A robot's spring balancer is a greased steel tube that hangs from a bearing eye. This part closes the tube's upper end and joins it to the eye, for good. The tube is 89 mm outside with a 3.2 mm wall. The eye is structural steel and ends in a flat of about 42 x 44 mm, 42 mm from its bearing's axis.

Inside the tube a piston, 77 mm across, moves on a rod; the rod's tip comes as near as 59 mm to that axis. The joint carries up to 1.2 kN of pull. An M6 grease nipple must be reachable beside the eye. For service, a long M6 screw goes in its place and pushes the piston back. We build 200 balancers a year.

Between the eye's flat at 42 mm and the rod's tip at 59 mm there are 17 mm. The head uses 15 and leaves 2 mm free.

It is a plain disc, turned from a sawn slug of S355, which welds well to both neighbours. It has the tube's 89 mm outside. A spigot of 82.2 mm, 3 mm long, drops into the tube's 82.6 mm bore and centres it for the weld. The edge on the eye's side is bevelled by 4 mm.

The M6 thread goes right through, 32 mm off the axis. There its axis is 10 mm from the eye's flank, so a grease gun gets on, and it still points at the piston, whose edge is at 38.7 mm. Fifteen millimetres of thread are ample for a jacking screw. The pull of 1.2 kN hardly stresses a disc this thick.

The model, in build123d:

```python
"""Balancer head. z = 0 is the axis of the eye's bearing, and z runs down into the tube."""

import functools
from build123d import *

EYE_NECK = 42
CAN_D = 89
CAN_WALL = 3.2
CAN_TOP = 54
CAN_NIPPLE = (32, 0)


def turned(profile, plane=Plane.XY):
    """The solid of a profile [(diameter, z), ...] about the plane's normal."""
    face = Face(Wire.make_polygon([(d / 2, 0, z) for d, z in profile]))
    return plane * Solid.revolve(face, 360, Axis.Z)


def turn(profile):
    """Revolves that profile about z, in the part at hand."""
    revolve(Face(Wire.make_polygon([(d / 2, 0, z) for d, z in profile])), axis=Axis.Z)


def drill(plane, places, d, depth, point=False):
    """Holes from a plane into the piece, against the plane's normal."""
    tip = 0.18 * d if point else 0
    add([turned([(0, 0), (d, 0), (d, -depth), (0, -depth - tip)], plane.shift_origin(plane.from_local_coords(p))) for p in places], mode=Mode.SUBTRACT)


def level(z, x=0.0, y=0.0, out=1):
    return Plane((x, y, z), x_dir=(1, 0, 0), z_dir=(0, 0, out))


CAN_BORE = CAN_D - 2 * CAN_WALL
CAN_HEAD = [(0, EYE_NECK), (CAN_D - 8, EYE_NECK), (CAN_D, EYE_NECK + 4), (CAN_D, CAN_TOP), (CAN_BORE - 0.4, CAN_TOP), (CAN_BORE - 0.4, CAN_TOP + 3), (0, CAN_TOP + 3)]


@functools.cache
def make_balancer_head():
    with BuildPart() as p:
        turn(CAN_HEAD)
        drill(level(CAN_TOP + 3), [CAN_NIPPLE], 6, CAN_TOP)
    return p.part


result = make_balancer_head()
```
